This is the beam of a hand-held gear puller; we need 20,000 a year. Datum: the screw's axis and the beam's top edge.

- An M12 x 1.75 screw runs down through the middle and pushes up with 17.8 kN. Its 16.5 mm collar lands on top.
- Two jaws slide along the beam in closed eyes, 10.2 wide and 20.3 high with R1 corners. Each pulls down with 8.9 kN, at most 35 mm from the axis, or 49 mm when turned round. Their inner faces must stop about 10.5 mm from the axis.
- A spring-loaded pin 47.5 mm out on each side stops the jaw. Its nose is 2.6 across, its shoulder 3.6. The shoulder's top must be held 1.7 below the top edge, and the pin's spring stands on a floor 13 down.

The bench presses can't form hardened steel. The tool's pocket is 125 mm long and 25 mm thick. Expect damp and oil.

The beam has to be thin enough for the eyes yet carry a 12 mm thread, so I forge it in 42CrMo4 with 9 mm arms and a 20 mm boss. Bending at the boss is 8.9 kN x 35 mm over about 480 mm³, or 650 MPa; with the jaws turned round it is about 910. Hardened to 38 HRC it yields near 1,050. The section as a whole stays below that, but the hole about doubles the stress at its edge, to 1,300 and 1,820, so the surface beside the thread may yield at full spread with the jaws either way round.

The boss runs into the arms with a 10 mm radius, which also stops the jaws. The parting lies in the middle plane, with 5 degrees of draft. Both sliding edges are milled to 20 mm, 0.3 less than the eye. Pockets 1.4 deep lighten the arms and leave 1.15 mm of wall beside the pin bores.

Each bore is 3.9 across and 13 deep. Staking closes its mouth to 2.9, which traps the 3.6 shoulder. The ends stay unhardened for this. Phosphate and oil keep rust off.

CAD program (CadQuery, mm):

```python
"""Crossbar. The origin is on the screw's axis at mid-height, 10 mm below the top edge; z points up."""

from math import acos, cos, sin
import cadquery as cq

THREAD_D = 12
DRAFT = 5  # degrees
BAR_L, BAR_T, BAR_H = 110, 9, 20
BAR_STOCK = 1  # milled off both sliding edges
BAR_BOW, BAR_CORNER_R, BAR_EDGE_R = 1.3, 3.6, 3
BOSS_T, BOSS_FLAT, BOSS_R, BLEND_R = 20, 7, 3.5, 10
POCKET = [(11, -5, 2.2), (50, -5, 2.5), (50, 5, 2.5), (21.5, 5, 4)]  # x, z, corner radius
POCKET_DEPTH, POCKET_SLOPE, POCKET_FLOOR_R = 1.4, 35, 1
MOUTH_D = 13  # countersinks of the thread
STOP_X = 47.5
DENT_D, DENT_DEPTH = 5.2, 0.6  # left by the staking punch
LIP_D, LIP_H = 2.9, 1.1  # metal staked over the stop pin's shoulder
BORE_D, BORE_DEPTH = 3.9, 13
SHOULDER_DEPTH = DENT_DEPTH + LIP_H


def rounded_outline(corners):
    """A sketch through (u, v, corner radius) points."""
    points = [cq.Vector(u, v, 0) for u, v, _ in corners]
    outline = cq.Sketch().face(cq.Wire.makePolygon(points, close=True))
    for u, v, radius in corners:
        if radius:
            corner = cq.selectors.NearestToPointSelector((u, v, 0))
            outline = outline.vertices(corner).fillet(radius).reset()
    return outline


def crossbar_forging():
    x, z = BAR_L / 2 - BAR_BOW, BAR_H / 2 + BAR_STOCK
    swing = acos(1 - (BOSS_T - BAR_T) / 2 / (BOSS_R + BLEND_R))
    front = (
        cq.Sketch()
        .segment((-x, -z), (x, -z))
        .arc((x, -z), (BAR_L / 2, 0), (x, z))
        .segment((x, z), (-x, z))
        .arc((-x, z), (-BAR_L / 2, 0), (-x, -z))
        .assemble()
        .vertices()
        .fillet(BAR_CORNER_R)
        .reset()
    )
    bar = cq.Workplane("XZ").placeSketch(front).extrude(BOSS_T / 2 + 1, taper=DRAFT)

    # The boss and its blends into the arms
    flat_x = BOSS_FLAT / 2
    shoulder_x = flat_x + BOSS_R * sin(swing)
    shoulder_y = -BOSS_T / 2 + BOSS_R * (1 - cos(swing))
    blend_x = flat_x + (BOSS_R + BLEND_R) * sin(swing)
    boss = (
        cq.Workplane("XY")
        .moveTo(-BAR_L, 0)
        .lineTo(-BAR_L, -BAR_T / 2)
        .lineTo(-blend_x, -BAR_T / 2)
        .tangentArcPoint((-shoulder_x, shoulder_y), relative=False)
        .tangentArcPoint((-flat_x, -BOSS_T / 2), relative=False)
        .lineTo(flat_x, -BOSS_T / 2)
        .tangentArcPoint((shoulder_x, shoulder_y), relative=False)
        .tangentArcPoint((blend_x, -BAR_T / 2), relative=False)
        .lineTo(BAR_L, -BAR_T / 2)
        .lineTo(BAR_L, 0)
        .close()
        .extrude(BAR_H, both=True)
    )
    end_edge = cq.selectors.NearestToPointSelector((BAR_L / 2, -BAR_T / 2, 0))
    bar = bar.intersect(boss).edges(end_edge).fillet(BAR_EDGE_R)  # runs on all round

    # Pockets
    pockets = (
        cq.Workplane("XZ", origin=(0, -BAR_T / 2, 0))
        .placeSketch(rounded_outline(POCKET))
        .extrude(-POCKET_DEPTH, taper=POCKET_SLOPE)
        .faces(">Y")
        .edges()
        .fillet(POCKET_FLOOR_R)
        .mirror("YZ", union=True)
    )
    return bar.cut(pockets).mirror("XZ", union=True)  # the back is like the front


staked = True

bar = (
    crossbar_forging()
    .intersect(cq.Workplane("XY").box(2 * BAR_L, 2 * BOSS_T, BAR_H))
    .faces(">Z")
    .workplane(origin=(0, 0, 0))
    .cskHole(THREAD_D, MOUTH_D, 90)  # tapped M12; drawn plain
    .faces("<Z")
    .workplane(origin=(0, 0, 0))
    .cskHole(THREAD_D, MOUTH_D, 90)
)

stops = [(-STOP_X, 0), (STOP_X, 0)]
bore_top = 0
if staked:
    bore_top = SHOULDER_DEPTH
    bar = (
        bar.faces(">Z")
        .workplane(origin=(0, 0, 0))
        .pushPoints(stops)
        .cboreHole(LIP_D, DENT_D, DENT_DEPTH, SHOULDER_DEPTH)
    )
bar = (
    bar.faces(">Z")
    .workplane(offset=-bore_top, origin=(0, 0, 0))
    .pushPoints(stops)
    .hole(BORE_D, BORE_DEPTH - bore_top)
)

result = bar
```
